This gear turns the wheel shaft of a small robot, at up to 0.63 N·m and about 180 rpm, in a greased case. Its mate is an acetal pinion of module 0.8 with 15 teeth and profile shift +0.2, on a centre 22.8 mm away, from z = 4.3 to 12.3; the ratio is 2.8 to 1.

The steel shaft is 5.96 mm across with two flats 4.4 mm apart, from an 8 mm collar ending at z = 4.3 to a shoulder at z = 14.9. A bush flange faces the gear at z = 15. The case leaves a radius of 18 mm, and another gear passes 10 mm from the shaft's axis beyond z = 12.3. The yearly need is 6,000, and the gear must slide on from the bush's end.

A ratio of 2.8 on 15 teeth means 42. I mould the gear in nylon, which runs against the acetal pinion without pairing like with like. The teeth are 6.5 mm wide and lie within the pinion's length.

The shaft's flats decide the hub. Each bears over half its width, about 2 mm. If the socket were only as long as the teeth, the edge pressure would be 945 / (2.01² × 6.5) = 36 MPa. A 10 mm hub runs on to z = 14.8, making the socket 10.3 mm long and lowering that to 23 MPa. It also stays clear of the gear that passes beside it.

Recesses 2 mm deep on both faces leave a 2.5 mm web between rim and hub, so no section is needlessly thick. The socket has 0.02 mm of play at each flat.

CAD program (CadQuery, mm):

```python
"""Output gear."""

from math import acos, cos, degrees, pi, radians, sin, sqrt, tan
import cadquery as cq

DRAFT = 1  # degrees on walls
STAGES = [(0.5, 12, 35, 0.3), (0.5, 14, 34, 0.2), (0.8, 12, 30, 0.3), (0.8, 15, 42, 0.2)]  # module, pinion, wheel, shift: 49.58 to 1
WHEEL_Z = [(4.5, 7.5), (8, 11.5), (12.3, 16.3), (4.5, 11)]
BACKLASH = 0.12
SHAFT_D = 6
SHAFT_FLAT = 2.2
SHAFT_Z = [-17, -4.5, 3.1, 4.3, 14.9, 20]  # wheel end, end of its flats, collar from and to, shoulder, tip


def polar(r, angle):
    return r * cos(radians(angle)), r * sin(radians(angle))


def lean(height, draft=DRAFT):
    return abs(height) * tan(radians(draft))


def teeth(plane, module, count, shift):
    """The outline of a spur gear with 20 degree involute teeth; one tooth points along x."""
    alpha, pitch = radians(20), module * count / 2
    base, tip, root = pitch * cos(alpha), pitch + module * (1 + shift), pitch - module * (1.25 - shift)
    involute = lambda r: tan(acos(base / r)) - acos(base / r)
    thickness = module * (pi / 2 + 2 * shift * tan(alpha)) - BACKLASH * module / 2 - 0.02
    half = lambda r: degrees(thickness / (2 * pitch) + involute(pitch) - involute(max(r, base)))
    foot = max(base, root)
    middle = (foot + tip) / 2
    outline = plane.moveTo(*polar(root, -half(root)))
    for angle in (k * 360 / count for k in range(count)):
        if root < base:
            outline = outline.lineTo(*polar(base, angle - half(base)))
        outline = (
            outline.threePointArc(polar(middle, angle - half(middle)), polar(tip, angle - half(tip)))
            .threePointArc(polar(tip, angle), polar(tip, angle + half(tip)))
            .threePointArc(polar(middle, angle + half(middle)), polar(foot, angle + half(foot)))
        )
        if root < base:
            outline = outline.lineTo(*polar(root, angle + half(root)))
        outline = outline.threePointArc(
            polar(root, angle + 180 / count), polar(root, angle + 360 / count - half(root))
        )
    return outline.close()


def turned(points):
    """Revolves an outline of (radius, z) about z."""
    return cq.Workplane("XZ").polyline(points).close().revolve(360, (0, 0, 0), (0, 1, 0))


def shaft_socket(low, high, play=0.02):
    """A round bar with two flats."""
    r, y = SHAFT_D / 2 + play, SHAFT_FLAT + play
    x = sqrt(r**2 - y**2)
    return (
        cq.Workplane("XY", origin=(0, 0, low))
        .moveTo(-x, -y)
        .lineTo(x, -y)
        .threePointArc((r, 0), (x, y))
        .lineTo(-x, y)
        .threePointArc((-r, 0), (-x, -y))
        .close()
        .extrude(high - low)
    )


def make_output_gear():
    module, _, wheel, shift = STAGES[3]
    low, high = WHEEL_Z[3]
    part = teeth(cq.Workplane("XY", origin=(0, 0, low)), module, wheel, -shift).extrude(high - low)
    for face, way in ((low, 1), (high, -1)):
        part = part.cut(turned([(5.2, face), (13.6, face), (13.4, face + way * 2), (5.4, face + way * 2)]))
    top = SHAFT_Z[4] - 0.1
    part = part.union(turned([(0, high), (5 + lean(top - high), high), (5, top), (0, top)]))
    return part.cut(shaft_socket(low, SHAFT_Z[4]))


result = make_output_gear()
```
